This piece joins the two magnet carriers of a portable magnetic drill and carries its column. Take the centre of its flat top as datum, with x to the rear. The column's foot is held by six M8 screws from above at (-81, ±41), (20, ±30) and (161, ±50). Each carrier, 376 mm long, seats under a side that slopes down 30 degrees from y = ±124. Three M10 screws per side, square to the slope, stand 24 mm out along it at x = -132, 0 and 132. A 100 mm cutter works on an axis at x = -226. The crown of the smallest pipe comes up to 26 mm below the top plane. A hard push lifts the spindle with 3,750 N. The whole machine is carried by hand, so mass counts. It lives among swarf and emulsion; 150 are needed a year.

The section is the same along the whole length, so I use an extrusion in 6061-T6, sawn to 376 mm, milled and anodised. It weighs about 6.6 kg, a third of the same shape in steel. At 24 mm thick it clears the pipe by only 2 mm, so no column screw may stick out below.

The push puts 3,750 × 387 / 242 = 6 kN on the two front column screws. Each pulls with 3 kN about 80 mm inside the carrier's edge. If only 100 mm of the deck's length resists, the stress is 240,000 / 9,600 = 25 MPa, which is low for this alloy.

The cutter's axis is 38 mm ahead of the front end and its radius is 50 mm, so the front needs a notch at least 12 mm deep. It is 208 mm wide and 76 mm deep, with 70 mm corner radii, which leaves open space around the cutter. The column's screws thread into the deck. The carriers' screw heads sink 10 mm into the slopes.

The part in OpenSCAD (millimetres):

```openscad
// Bridge. x and y start at the centre of the flat top; z = 0 lies 189 mm below it.

$fn = 192;
eps = 0.01;

BASE_LENGTH = 376;
BASE_TOP = 189;
BRIDGE_THICK = 24;
BRIDGE_HALF = 124;
EDGE_R = 3;
WING_SLOPE = 30;
WING_LENGTH = 38;
WING_SCREWS = [for (x = [-132, 0, 132]) [x, 24]];
NOTCH_HALF = 104;
NOTCH_END = -112;
NOTCH_R = 70;
MOUTH_R = 4;
FOOT_BOLTS = [for (p = [[-81, 41], [20, 30], [161, 50]], s = [-1, 1]) [p[0], s * p[1]]];
WING_SIN = sin(WING_SLOPE);
WING_COS = cos(WING_SLOPE);

end = BASE_LENGTH / 2;

// A whole outline from the half with positive u.
function mirrored(half) =
    concat(half, [for (i = [len(half) - 1 : -1 : 0]) [-half[i][0], half[i][1]]]);

// The (y, z) of a point u along the wing and w above its top.
function wing(u, w) = [
    BRIDGE_HALF + u * WING_COS + w * WING_SIN,
    BASE_TOP - u * WING_SIN + w * WING_COS
];

module bridge_section() {
    polygon(mirrored([
        wing(0, 0),
        wing(WING_LENGTH, 0),
        wing(WING_LENGTH, -BRIDGE_THICK),
        wing(BRIDGE_THICK * tan(WING_SLOPE / 2), -BRIDGE_THICK)
    ]));
}

// Children on both sides of the y = 0 plane.
module both_sides() {
    for (side = [0, 1])
        mirror([0, side, 0]) children();
}

// Children on the top of each wing: y runs down the slope, z is its normal.
module on_wings() {
    both_sides()
        translate([0, BRIDGE_HALF, BASE_TOP])
            rotate([-WING_SLOPE, 0, 0]) children();
}

module notch() {
    linear_extrude(BASE_TOP + 1) {
        hull() {
            translate([-end - 10, -NOTCH_HALF]) square([10, 2 * NOTCH_HALF]);
            for (s = [-1, 1])
                translate([NOTCH_END - NOTCH_R, s * (NOTCH_HALF - NOTCH_R)]) circle(NOTCH_R);
        }
        // rounded corners of the mouth
        both_sides()
            difference() {
                translate([-end - eps, NOTCH_HALF - eps]) square(MOUTH_R + eps);
                translate([-end + MOUTH_R, NOTCH_HALF + MOUTH_R]) circle(MOUTH_R);
            }
    }
}

// What a fillet takes off a corner at the origin, with the material at -x and -y.
module edge_profile() {
    translate([-EDGE_R, -EDGE_R])
        difference() {
            square(EDGE_R + eps);
            circle(EDGE_R);
        }
}

// Fillet cutter for a straight top edge along y, with the material at -x.
module edge_cutter(length) {
    rotate([90, 0, 0])
        linear_extrude(length, center = true) edge_profile();
}

module notch_edges() {
    translate([NOTCH_END, 0, BASE_TOP])
        mirror([1, 0, 0]) edge_cutter(2 * (NOTCH_HALF - NOTCH_R + eps));
    both_sides() {
        translate([NOTCH_END - NOTCH_R, NOTCH_HALF - NOTCH_R, BASE_TOP])
            rotate_extrude(angle = 90)
                translate([NOTCH_R, 0]) mirror([1, 0]) edge_profile();
        translate([-end, NOTCH_HALF, BASE_TOP])
            rotate([0, 0, -90]) edge_cutter(2 * (end + NOTCH_END - NOTCH_R + eps));
        translate([-end + MOUTH_R, NOTCH_HALF + MOUTH_R, BASE_TOP])
            rotate([0, 0, 180])
                rotate_extrude(angle = 90)
                    translate([MOUTH_R, 0]) edge_profile();
    }
}

module end_edges() {
    for (m = [0, 1])
        mirror([m, 0, 0]) {
            translate([end, 0, BASE_TOP]) edge_cutter(2 * BRIDGE_HALF + 1);
            on_wings()
                translate([end, WING_LENGTH / 2, 0]) edge_cutter(WING_LENGTH + 1);
        }
}

module cbore_hole(d, cbore_d, cbore_depth) {
    translate([0, 0, -BRIDGE_THICK - 1]) cylinder(d = d, h = BRIDGE_THICK + 2);
    translate([0, 0, -cbore_depth]) cylinder(d = cbore_d, h = cbore_depth + 1);
}

module bridge() {
    difference() {
        rotate([90, 0, 90])
            linear_extrude(BASE_LENGTH, center = true) bridge_section();

        notch();

        // the top edges of the notch and of both ends
        notch_edges();
        end_edges();

        for (p = FOOT_BOLTS)
            translate([p[0], p[1], BASE_TOP - BRIDGE_THICK - 1])
                cylinder(d = 8, h = BRIDGE_THICK + 2);

        on_wings()
            for (p = WING_SCREWS)
                translate(p) cbore_hole(11, 17, 10);
    }
}

bridge();
```
